All in mm from the mating face, positive towards the box wall. This housing holds a live socket, 1000 V, and locks into a mating sleeve outdoors.

- Sleeve: mouth 9.7, 5 deep; bore 8.1, 23 deep. Beside it, two opposed slots, 5.65 to 7.95 off axis and 6.4 wide, end 6.9 deep at faces undercut 15 degrees. Windows follow to 12.4, floor 5.35 off axis.
- The fixed nose: 8.0 by 22.5, first 4.5 at 9.2, O-ring 7 x 1.5. A 4.0 pin enters it.
- Socket: 5.5 diameter from -17.5; barbs 6.3 over, ending at 5.5; crimp within a 7.5 circle, ending at 17.5. No finger may touch it.
- Spring retainer: on a step at 5.5, in a 7.15 bore to 12.9.
- Wall: 1 to 4 thick, hole 12.2; M12 x 1.5 nut 5 high, washer 1.2 squeezed.

Pull 50 N, release under 30 N per finger, 115 °C, V-0; 500,000 yearly.

The arms must bend, yet the plastic must be V-0 and stand 115 °C. V-0 polycarbonate does both, with about 5 K to spare. The housing is injection moulded, parted through the axis, with the arms lying in the parting plane.

- Each arm is 5.6 mm wide and tapers from 1.5 to 1.1 mm, which spreads the bending. Its hook reaches 8.5 mm off axis and overlaps the slot's end by 0.55 mm; freeing it strains the root by about 2.2%. An even arm, 6.64 mm from gusset to hook, would take 1.5 x 1.5 x 0.55 / 6.64² = 2.8%; the taper divides that by about 1.25. Polycarbonate stands about 2.4% repeatedly, so the margin is thin.
- The hook has the mate's 15 degree undercut, so a pull draws it outward. A ramp of about 17 degrees leads it in, and the tip is blunt so that the melt fills it.
- A 5 mm lip with a 4.2 mm hole keeps fingers off the socket and stops its mouth. A 5.4 mm funnel leads the pin in.
- The O-ring groove, 7.3 mm across and 2 wide, gives about 20% squeeze and leaves 0.75 mm of wall.
- The shank starts at 12 mm, is 15 mm long and covers the crimp by 9.5 mm.

CAD program (CadQuery, mm):

```python
"""Latch housing."""

import cadquery as cq
from math import radians, tan

DRAFT = 0.5
TAPER = 2 * tan(radians(DRAFT))  # of a cored bore, on the diameter; bores that guide have half of it
CROWN = tan(radians(2))  # end faces that the halves form are flat cones, for draft
BODY_D, FLATS, SLEEVE_D, BAND_D, EDGE = 18.8, 11, 12, 14.7, 0.3
WINDOW_BODY, LATCH_BODY = 37.3, 12
RIM_L, BAND_FROM, BAND_TO, GRIP_L = 1.3, 6, 9.5, 12  # from the shoulder
SEAT_D, SEAT_H, NOTCH_W, NOTCH_L = 17.2, 0.1, 8.8, 0.8
POCKET_OUT, POCKET_R = 7.35, 0.9
SHORT_IN, SHORT_FROM, SHORT_KNEE, SHORT_TO = 5.2, 2.2, 5.8, 10.3  # from the shoulder
WEB = 2  # between upper and lower pockets
EJECTOR_D, HOOK_EJECTOR_D, EJECTOR_DEPTH = 1.9, 1.2, 0.1
HOOK_EJECTOR = (-8.4, 7.55)
TIP_EJECTOR = 13.6
THREAD_D, PITCH, TURNS, THREAD_END, THREAD_PHASE = 12, 1.5, 7, 11.4, -30
THREAD_PLAY = 0.15  # off the shank's diameter, within class 6g
SHANK_L, TIP_D, NECK_D, NECK_L, WIRE_BORE = 15, 10, 11, 1.6, 7.9
HOLE_D = 4.2
NOSE_D, NOSE_TIP, NOSE_L, STEP_D, STEP_L = 8, 7.9, 22.5, 9.2, 4.5
LIP_L, FUNNEL_D, FUNNEL_L = 5, 5.4, 1  # a lip in the nose's tip keeps fingers from the socket and leads the pin in
ORING_AT = 2.4
GROOVE_D, GROOVE_W = 7.3, 2  # squeezes the O-ring by 20%
ARM_L, ARM_W, ARM_ROOT, ARM_IN, ARM_OUT, ARM_GUSSET = 11.3, 5.6, 6.4, 6.8, 7.9, 0.5
HOOK_AT, HOOK_OUT, HOOK_KNEE, HOOK_R = 7.3, 8.5, 8.1, 2
TIP_IN, TIP_OUT = 6.95, 7.55  # an arm's tip is blunt, so that the melt fills it
RAKE = tan(radians(15))  # the hook and the ends of the mate's slots are undercut alike, so that a pull draws the hook outward
BARB_L = 2.5
SOCKET_BARBS = 23
SOCKET_AT = LIP_L - NOSE_L
LEG_L = 5.4
HOOP_L = 1
CLAW_L = 1
RETAINER_L = LEG_L + HOOP_L + CLAW_L
GUIDE_D, BARB_ROOM, RETAINER_SEAT, SEAT_PAST = 5.65, 6.5, 7.15, 1  # the steps of the bore
SOCKET_STEP = SOCKET_AT + SOCKET_BARBS


def turned(*skin):
    """A body of revolution about x, from (x, diameter) or (x, diameter, fillet) along its skin."""
    points = [(skin[-1][0], 0), *[(x, d / 2) for x, d, *_ in reversed(skin)], (skin[0][0], 0)]
    half = cq.Sketch().polygon([*points, points[0]])
    for x, d, radius in [point for point in skin if len(point) == 3]:
        half = half.reset().vertices(cq.selectors.NearestToPointSelector((x, d / 2, 0))).fillet(radius)
    return cq.Workplane("XY").placeSketch(half).revolve(360, (0, 0, 0), (1, 0, 0))


def thread(shoulder):
    """The ridge of a shank's right-hand thread, from the neck to its run-out."""
    first, foot = shoulder + THREAD_END - TURNS * PITCH, TIP_D / 2 - 0.05
    height = (THREAD_D - THREAD_PLAY) / 2 - foot
    crest = PITCH / 16
    base = crest + height / tan(radians(60))
    tooth = [(first - base, foot), (first + base, foot), (first + crest, foot + height), (first - crest, foot + height)]
    start = cq.Plane(origin=(first, 0, 0), xDir=(0, 0, 1), normal=(1, 0, 0))
    helix = cq.Wire.makeHelix(PITCH, PITCH, TIP_D / 2).moved(cq.Location(start))
    turn = cq.Workplane("XZ").polyline(tooth).close().sweep(helix, isFrenet=True)
    run_out = (
        cq.Workplane("XZ", origin=(TURNS * PITCH, 0, 0))
        .polyline(tooth)
        .close()
        .revolve(90, (0, TIP_D / 3, 0), (1, TIP_D / 3, 0))
    )
    ridge = turn
    for k in range(1, TURNS):
        ridge = ridge.union(turn.translate((k * PITCH, 0, 0)))
    ridge = ridge.union(run_out)
    ridge = ridge.cut(cq.Workplane("YZ").circle(THREAD_D).extrude(shoulder + NECK_L - 0.1))
    return ridge.rotate((0, 0, 0), (1, 0, 0), THREAD_PHASE)


def rear_core(shoulder, start, stop, cone, step):
    """A housing's bore: the pin's hole, the contact's stop, its guide, room for its barbs, the retainer's seat, and room for crimp and wire."""
    guide, room, seat, end = stop + cone, step - BARB_L - EDGE, step + RETAINER_L + SEAT_PAST, shoulder + SHANK_L
    return turned((start, HOLE_D), (stop, HOLE_D + TAPER * (stop - start)), (guide, GUIDE_D), (room - 2 * EDGE, GUIDE_D + TAPER / 2 * (room - guide)),
                  (room, BARB_ROOM), (step, BARB_ROOM + TAPER * BARB_L), (step, RETAINER_SEAT - TAPER / 2 * (seat - step)), (seat, RETAINER_SEAT),
                  (seat + 2 * EDGE, WIRE_BORE - TAPER / 2 * (end - seat)), (end, WIRE_BORE))


def socket_bore():
    return rear_core(LATCH_BODY, FUNNEL_L - NOSE_L, SOCKET_AT, 0, SOCKET_STEP)


def funnel():
    return turned((-NOSE_L, FUNNEL_D), (FUNNEL_L - NOSE_L, HOLE_D))


def body(shoulder):
    """The housing's grip, flanks, short pockets, shoulder and threaded shank."""
    seat, end = shoulder - CROWN * (SEAT_D - NECK_D) / 2, shoulder + SHANK_L
    rim = seat - SEAT_H - CROWN * (BODY_D - SEAT_D) / 2
    part = (
        cq.Workplane("YZ")
        .circle(BODY_D / 2)
        .extrude(shoulder - RIM_L)
        .faces("<X")
        .edges()
        .chamfer(EDGE / 2)
        .intersect(cq.Workplane("YZ").rect(2 * BODY_D, FLATS).extrude(shoulder))
    )
    part = part.union(
        turned((shoulder - GRIP_L, SLEEVE_D), (shoulder - BAND_TO, BAND_D), (shoulder - BAND_FROM, BAND_D), (shoulder - RIM_L, BODY_D),
               (rim - EDGE / 2, BODY_D), (rim, BODY_D - EDGE), (seat - SEAT_H, SEAT_D), (seat, SEAT_D), (shoulder, NECK_D, EDGE),
               (shoulder + NECK_L, NECK_D), (shoulder + NECK_L, TIP_D), (end, TIP_D, EDGE))
    )
    # two notches in the rim
    face = cq.Workplane("YZ", origin=(shoulder, 0, 0))
    notches = face.rect(NOTCH_W, 2 * BODY_D).extrude(-NOTCH_L)
    notches = notches.cut(cq.Workplane("YZ", origin=(shoulder, 0, 0)).circle(SEAT_D / 2).extrude(-NOTCH_L))
    part = part.cut(notches)

    corners = [(shoulder - SHORT_TO, SHORT_IN), (shoulder - SHORT_KNEE, SHORT_IN), (shoulder - SHORT_FROM, POCKET_OUT),
               (shoulder - SHORT_TO, POCKET_OUT)]
    pocket = (
        cq.Sketch()
        .polygon([*corners, corners[0]])
        .vertices("not >X")
        .fillet(POCKET_R)
        .reset()
        .vertices(">X")
        .fillet(POCKET_R / 2)
    )
    pockets = (
        cq.Workplane("XY", origin=(0, 0, -FLATS / 2))
        .placeSketch(pocket)
        .extrude((FLATS - WEB) / 2, taper=DRAFT)
        .mirror("XZ", union=True)
        .mirror("XY", union=True)
    )
    part = part.cut(pockets)
    ejector = (
        cq.Workplane("XY", origin=(shoulder + TIP_EJECTOR, 0, TIP_D / 2 - 1.5 * EJECTOR_DEPTH))
        .circle(EJECTOR_D / 2)
        .extrude(1)
    )
    return part.cut(ejector).union(thread(shoulder))


def arm_outline(inset):
    """An arm's outline, with its sides moved inward by the inset."""
    corners = [cq.Vector(x, y, 0) for x, y in (
        (ARM_GUSSET, ARM_ROOT - 2 * ARM_GUSSET), (ARM_GUSSET, ARM_OUT), (-HOOK_AT, ARM_OUT), (RAKE * (HOOK_OUT - ARM_OUT) - HOOK_AT, HOOK_OUT),
        (-HOOK_KNEE, HOOK_OUT), (-ARM_L, TIP_OUT), (-ARM_L, TIP_IN), (-HOOK_AT, ARM_IN), (-ARM_GUSSET, ARM_ROOT))]
    points = []
    for before, corner, after in zip(corners[-1:] + corners[:-1], corners, corners[1:] + corners[:1]):
        a, b = (corner - before).normalized(), (after - corner).normalized()
        points.append((corner + (b - a) * (inset / a.cross(b).z)).toTuple())
    knee = points[4]
    return (
        cq.Sketch()
        .polygon([*points, points[0]])
        .vertices(cq.selectors.NearestToPointSelector(knee))
        .fillet(HOOK_R - inset)
        .reset()
    )


near, far = GROOVE_W / 2 - ORING_AT, -GROOVE_W / 2 - ORING_AT
arms = (
    cq.Workplane("XY")
    .placeSketch(
        arm_outline(0),
        arm_outline(ARM_W / 2 * tan(radians(DRAFT))).moved(cq.Location((0, 0, ARM_W / 2))),
    )
    .loft(ruled=True)
    .mirror("XY", union=True)
)
hook_ejector = (
    cq.Workplane("XY", origin=(*HOOK_EJECTOR, ARM_W / 2 - EJECTOR_DEPTH))
    .circle(HOOK_EJECTOR_D / 2)
    .extrude(1)
)
arms = arms.cut(hook_ejector).mirror("XZ", union=True)

housing = body(LATCH_BODY)
housing = housing.intersect(turned((0, FLATS), (CROWN * FLATS, 3 * FLATS), (2 * WINDOW_BODY, 3 * FLATS)))
housing = housing.union(
    turned((-NOSE_L, NOSE_TIP, EDGE), (-STEP_L, NOSE_D, EDGE / 2), (-STEP_L, STEP_D, EDGE), (far, STEP_D), (far, GROOVE_D, EDGE),
           (near, GROOVE_D, EDGE), (near, STEP_D), (0, STEP_D, EDGE), (0, FLATS), (EDGE, FLATS))
)
housing = housing.union(arms)
housing = housing.cut(funnel()).cut(socket_bore())

result = housing
```
